The front end of a robot's drive chain needs a cover over its top and front, between two upright aluminium plates 58 mm apart that are 77 mm high and rounded to 7.5 mm at their upper front corner. From the line where the floor meets the hull's front wall, the floor runs 81 mm forward, and the chain sweeps a circle of 27 mm radius centred 46 mm forward and 34 mm up. The joints must keep out water 45 mm above the floor, the cover meets rubble first after the tyres, and 80 are needed a year.

One strip bent once covers both faces, so there is no seam along the corner that rubble hits. It is 58 mm wide, with legs of 81 and 77 mm measured outside, and is welded to the plates, the floor and the wall.

In 3 mm sheet the front leg passes the chain by 4.7 mm and the top by 13. The inner bend radius is 4.5 mm, one and a half times the thickness, which 5052-H32 takes without cracking on an ordinary brake. It also gives an outer radius of 7.5, flush with the plates' corners, so the weld follows one even edge. Laser cutting and one bend need no special tool.

The model, in FreeCAD:

```python
"""Nose cap.

The origin is midway between the plates, at the sharp corner where the outer faces of top and front would meet:
81 forward of the line where floor and front wall meet, and 77 above it. x runs back to the wall, z up.
"""

import math
import FreeCAD as App
import Part
from FreeCAD import Vector

HULL_END = 249
HULL_HALF = 131
HULL_BOTTOM = 50
CASE_TOP = 132
FRONT_X = -168
CASE_Y = 62
PLATE_T, SKIN_T, SKIN_BEND = 8, 3, 4.5
FLOOR_T = 5
INSIDE = HULL_HALF - PLATE_T
FLOOR_Z = HULL_BOTTOM + FLOOR_T


def angle_section(leg_x, leg_z, thickness, radius):
    """The section of sheet bent square: its outer corner at the origin, its legs toward leg_x and leg_z."""
    tx, tz = math.copysign(thickness, leg_x), math.copysign(thickness, leg_z)
    # centre of the bend
    cx, cz = math.copysign(radius + thickness, leg_x), math.copysign(radius + thickness, leg_z)
    k = math.sqrt(0.5)

    outer = Part.Arc(Vector(0, 0, cz), Vector(cx - k * cx, 0, cz - k * cz), Vector(cx, 0, 0)).toShape()
    end_x = Part.makePolygon([Vector(cx, 0, 0), Vector(leg_x, 0, 0), Vector(leg_x, 0, tz), Vector(cx, 0, tz)])
    inner = Part.Arc(
        Vector(cx, 0, tz), Vector(cx - k * (cx - tx), 0, cz - k * (cz - tz)), Vector(tx, 0, cz)
    ).toShape()
    end_z = Part.makePolygon([Vector(tx, 0, cz), Vector(tx, 0, leg_z), Vector(0, 0, leg_z), Vector(0, 0, cz)])
    return Part.Face(Part.Wire([outer] + end_x.Edges + [inner] + end_z.Edges))


length = HULL_END + FRONT_X
width = INSIDE - CASE_Y - SKIN_T

section = angle_section(length, FLOOR_Z - CASE_TOP, SKIN_T, SKIN_BEND)
section.translate(Vector(0, -width / 2, 0))

result = section.extrude(Vector(0, width, 0))
Part.show(result)
```
